A small print head is raised and lowered on an upright rail by a motor with its own lead screw. The motor stands above the rail and needs a support, which must also stop the head at the top.

From the mounting plate's front face and the rail's centreline:
- Plate: two 3.4 mm holes, 6 mm to each side, 4.8 mm above the rail's upper end; screws come from behind.
- Motor: 28 mm square, axis 21 mm forward, screw pointing down; pilot 22 mm; M2.5 threads on a 23 mm square, 4.5 mm deep.
- Rail carriage: 32 mm wide, 4 to 16 mm forward; it must not leave the rail.
- The moving head's back plate passes 36.2 mm forward.
- Force along the screw: 70 N at most.

100 are needed a year.

The bracket is a shelf: 33 mm wide, 35.7 deep and 9.5 thick, milled from aluminium 6061-T6. It sits directly on the level of the rail's end, so its underside stops the carriage. Its front edge keeps 0.5 mm from the passing head.

At 70 N and 21 mm the moment is 1.5 N m. With the two M3 threads at mid-thickness, 4.8 mm above the lower edge, each screw pulls about 154 N. That is why the shelf is thick.

A 22.2 mm hole takes the motor's pilot and lets the screw through. The M2.5 screws come from below in counterbores 2.8 mm deep, out of the carriage's way. The two front counterbores would leave a skin of only 0.5 mm at the edge, so they are milled open to the front.

CAD program (build123d, mm):

```python
"""Trim bracket. Carries the motor that lifts the filament head, and ends its travel."""

from build123d import *

PLATE_5 = 4.76
PLATE_10 = 9.53
CLEAR = {2.5: 2.9, 3: 3.4, 4: 4.5, 5: 5.5, 6: 6.6}
COUNTERBORE = {2.5: 5.5, 3: 6.2, 4: 7.6, 5: 9.5}
LEAD_IN = 0.5
UP = (0, 0, 1)
DOWN = (0, 0, -1)
BACK = (0, 1, 0)
MOTOR_PILOT = 22
SMALL_MOTOR_PITCH = 23
HEAD_X = 50
TRIM_RAIL_L = 102
TRIM_RAIL_H = 121
TRIM_Y = -21
TRIM_BRACKET_H = TRIM_RAIL_H + TRIM_RAIL_L / 2
TRIM_BRACKET_X = 6
TRIM_MOTOR_SUNK = 2.8
SLIDE_Y = -41
SLIDE_BACK = SLIDE_Y + PLATE_5


def grid(a, b, centre=(0, 0)):
    """The corners of a rectangle; two points if one side is 0."""
    return sorted({(centre[0] + i * a / 2, centre[1] + j * b / 2) for i in (-1, 1) for j in (-1, 1)})


def seats(points, out, sunk=0):
    return [Plane(Vector(p) - Vector(out) * sunk, z_dir=out).location for p in points]


def patch(a0, a1, b0, b1, corner=0, mode=Mode.ADD):
    with Locations(((a0 + a1) / 2, (b0 + b1) / 2)):
        RectangleRounded(a1 - a0, b1 - b0, corner, mode=mode) if corner else Rectangle(a1 - a0, b1 - b0, mode=mode)


def rod(d, z0, z1, mode=Mode.ADD):
    with Locations((0, 0, (z0 + z1) / 2)):
        Cylinder(d / 2, z1 - z0, mode=mode)


def bore(d, z0, z1):
    rod(d, z0, z1, Mode.SUBTRACT)


def holes(points, out, d, depth):
    """Holes that start at points on a face that looks toward out. One of a screw's own diameter is tapped."""
    with Locations(*seats(points, out)):
        bore(d, -depth, 0)


def counterbored(points, out, size, depth, sunk):
    holes(points, out, CLEAR[size], depth)
    holes(points, out, COUNTERBORE[size], sunk)


def lead_in(points, out, d, size=LEAD_IN):
    """The chamfer at the mouth of a bore."""
    with Locations(*seats(points, out)):
        Cone(d / 2, d / 2 + size, size, align=(Align.CENTER, Align.CENTER, Align.MAX), mode=Mode.SUBTRACT)


SMALL_MOTOR_HOLES = grid(SMALL_MOTOR_PITCH, SMALL_MOTOR_PITCH)
TRIM_BRACKET_SCREWS = grid(2 * TRIM_BRACKET_X, 0, (-HEAD_X, TRIM_BRACKET_H + PLATE_10 / 2))

with BuildPart() as bracket:
    with BuildSketch():
        patch(-16.5, 16.5, SLIDE_BACK + 0.5, 0, 2)
    extrude(amount=PLATE_10)
    holes([(0, TRIM_Y, PLATE_10)], UP, MOTOR_PILOT + 0.2, PLATE_10)
    lead_in([(0, TRIM_Y, PLATE_10)], UP, MOTOR_PILOT + 0.2)
    counterbored([(x, y + TRIM_Y, 0) for x, y in SMALL_MOTOR_HOLES], DOWN, 2.5, PLATE_10, TRIM_MOTOR_SUNK)
    with BuildSketch():  # the two front counterbores run out through the edge, which leaves no thin skin there
        for x in (-SMALL_MOTOR_PITCH / 2, SMALL_MOTOR_PITCH / 2):
            patch(x - COUNTERBORE[2.5] / 2, x + COUNTERBORE[2.5] / 2, SLIDE_BACK, TRIM_Y - SMALL_MOTOR_PITCH / 2)
    extrude(amount=TRIM_MOTOR_SUNK, mode=Mode.SUBTRACT)
    holes([(x + HEAD_X, 0, PLATE_10 / 2) for x, _ in TRIM_BRACKET_SCREWS], BACK, 3, 8.5)

result = bracket.part
```
